Design the brace that holds up one arm of a robot's trailer coupling. It starts on top of the arm, a steel bar of 25 mm diameter, and ends at a lug on the hull.

Datum: the point on the arm's surface where the brace's axis lands. From there the lug's hole is 77.3 mm toward the hull, along the arm, and 101.3 mm square to it. At the lug sits a standard fork clevis with an M6 thread 12 mm deep; its pin is 36 mm from its threaded end. The brace joins the arm for good, but its length must be adjustable for welding errors, and the setting must lock.

Should one arm's whole pull of 650 N go through the brace, it sees about 1100 N along its axis. Gravel and rain are normal. 40 a year.

The distance from arm to pin is √(77.3² + 101.3²) = 127.4 mm, at 52.7 degrees to the arm. The load runs along the axis, so a straight rod is enough. It is S235, because it is welded to a steel arm.

The rod is 12 mm in diameter. Its foot is sawn at the 52.7 degrees, which gives an oval face about 15 mm long for the weld. The other end is turned down to an M6 tip, where 1100 N over 20 mm² make 55 MPa.

The full diameter ends after 83.4 mm, so 8 mm remain up to the clevis. A 5.2 mm lock nut fits there. The tip is 19 mm long: 8 mm bridge that gap and 11 mm go into the clevis. For adjustment it can be unscrewed by 5 mm and still hold on one diameter of thread. Sawing and one short turning job make the piece.

The part in build123d (millimetres):

```python
"""Stay. The origin is the point where its axis lands on the arm; z runs along that axis toward the lug, not square to the arm."""

import math
from build123d import *

def sin(degrees):
    return math.sin(math.radians(degrees))


def cos(degrees):
    return math.cos(math.radians(degrees))


KNEE_Z = 260
DECK_Z = 315
DECK_T = 3
SLOPE_RISE = DECK_Z - DECK_T - KNEE_Z
SLOPE = Plane((0, SLOPE_RISE, DECK_Z - DECK_T), x_dir=(1, 0, 0), z_dir=(0, -1, 1))
DOUBLER_T = 2
LUG_X = 205
LUG_S = 65
LUG_H = 9
SLEEVE_X = 190.5
SLEEVE_Z = 161
SLEEVE_OUT = 9
ARM_D = 25
STAY_D = 12
STAY_FOOT = 70
CLEVIS_L = 36
STAY_GAP = 8
STAY_TIP = 19
LUG_AT = SLOPE.from_local_coords((LUG_X, -LUG_S, DOUBLER_T + LUG_H))
STAY_RUN, STAY_RISE = STAY_FOOT + SLEEVE_OUT + LUG_AT.Y, math.hypot(LUG_X - SLEEVE_X, LUG_AT.Z - SLEEVE_Z) - ARM_D / 2
STAY_ANGLE, STAY_L = math.degrees(math.atan2(STAY_RISE, STAY_RUN)), math.hypot(STAY_RUN, STAY_RISE) - CLEVIS_L - STAY_GAP


def half_section(*points):
    """Half the section of a round piece, from (radius, z); a third number chamfers that corner."""
    with BuildSketch() as section:
        Polygon(*[p[:2] for p in points], align=None)
        for p in points:
            if len(p) == 3:
                chamfer(section.vertices().sort_by_distance(p[:2])[0], p[2])
    return Plane.XZ * section.sketch


with BuildPart() as part:
    revolve(half_section((0, -STAY_D), (STAY_D / 2, -STAY_D), (STAY_D / 2, STAY_L, 1), (3, STAY_L), (3, STAY_L + STAY_TIP, 0.6), (0, STAY_L + STAY_TIP)), Axis.Z)  # M6 for the clevis
    split(bisect_by=Plane((0, 0, 0), z_dir=(0, -cos(STAY_ANGLE), sin(STAY_ANGLE))))

result = part.part
```
